A rover's sensor mast carries a long radio antenna beside it, held at three heights. Design the holder, one type for all three.

Mast and antenna are both 30 mm in diameter, upright and parallel, with axes 38 mm apart. The mast is aluminium and the antenna's shell glass fibre, which must not be dented or drilled.

The lowest holder also carries a weather sensor. The sensor's flat back has two M5 threads, 14 mm deep and 82 mm apart, level with each other and centred between the two axes. The back stands 19 mm from the plane of the axes.

A storm pushes the antenna sideways with up to 40 N at one holder. Its weight of 5 N may rise fivefold in bumps. Heights are adjusted at fitting. Six holders are needed a year, for use at -25 °C.

Both tubes want an even grip all round, so I make one block with two slit collars. It is milled from 15 mm 6061-T6 plate, 98 x 38 mm, and cross-drilled. A laser's cut through 15 mm strays and tapers by some tenths of a millimetre, too much for bores that must grip evenly.

The bores are 30.1 mm, 38 mm apart, which leaves 7.9 mm of metal between them. From each bore a 3 mm slit runs out to the nearer end of the block. The walls beside the bores are only about 4 mm thick, so they close easily on the tubes without a hard spot on the glass fibre.

One M5 screw crosses each slit. I set the screws 82 mm apart, to match the weather sensor. At the lowest holder they pass through the 38 mm block into the sensor's threads, and so clamp the tubes and carry the sensor at once. At the other two they take nuts.

The slits would let a screw at the usual 5 to 6 N m crush the antenna's shell, so each is tightened by only 1 N m beyond what it takes to turn it. That pulls with about 1000 N, of which some 150 N closes the walls. With a friction of 0.15, the rest holds a tube against 2 x 0.15 x 850 = 255 N lengthwise, where bumps ask 25 N. On the mast it holds against 255 N x 15 mm = 3.8 N m of turning, where the storm asks 40 N x 38 mm = 1.5 N m. Screws as lightly tightened as this could shake loose in the bumps, so the nuts are lock nuts, and the screws into the sensor have a nylon patch on their threads.

The part in build123d (millimetres):

```python
"""Mast clamp."""

from functools import cache
from build123d import *

DOWN = (Align.CENTER, Align.CENTER, Align.MAX)
CLEAR = {3: 3.4, 4: 4.5, 5: 5.5, 6: 6.6, 8: 9, 10: 11, 12: 13.5, 16: 16.5}


def grid(xs, ys):
    return [(x, y) for x in xs for y in ys]


def both(size):
    return (-size, size)


def bores(plane, points, diameter, depth):
    """Round holes from a face into the part that is being built."""
    with Locations(plane), Locations(*points):
        Cylinder(diameter / 2, depth, align=DOWN, mode=Mode.SUBTRACT)


def cut_round(points, diameter):
    """Round holes in the sketch that is being drawn."""
    with Locations(*points):
        Circle(diameter / 2, mode=Mode.SUBTRACT)


MAST_D = 30
ANTENNA_OFF = 38
CLAMP = (98, 38, 15)
CLAMP_SLIT = 3
CLAMP_SCREWS = grid(both(41), [0])


@cache
def make_mast_clamp():
    """Two slit collars in one block, for the mast and the antenna."""
    with BuildPart() as clamp:
        with BuildSketch():
            RectangleRounded(*CLAMP[:2], 3)
            cut_round(grid(both(ANTENNA_OFF / 2), [0]), MAST_D + 0.1)
            with Locations(*CLAMP_SCREWS):
                Rectangle(MAST_D, CLAMP_SLIT, mode=Mode.SUBTRACT)
        extrude(amount=CLAMP[2])
        bores(Plane((0, CLAMP[1] / 2, CLAMP[2] / 2), (1, 0, 0), (0, 1, 0)), CLAMP_SCREWS, CLEAR[5], CLAMP[1])
    return clamp.part


result = make_mast_clamp()
```
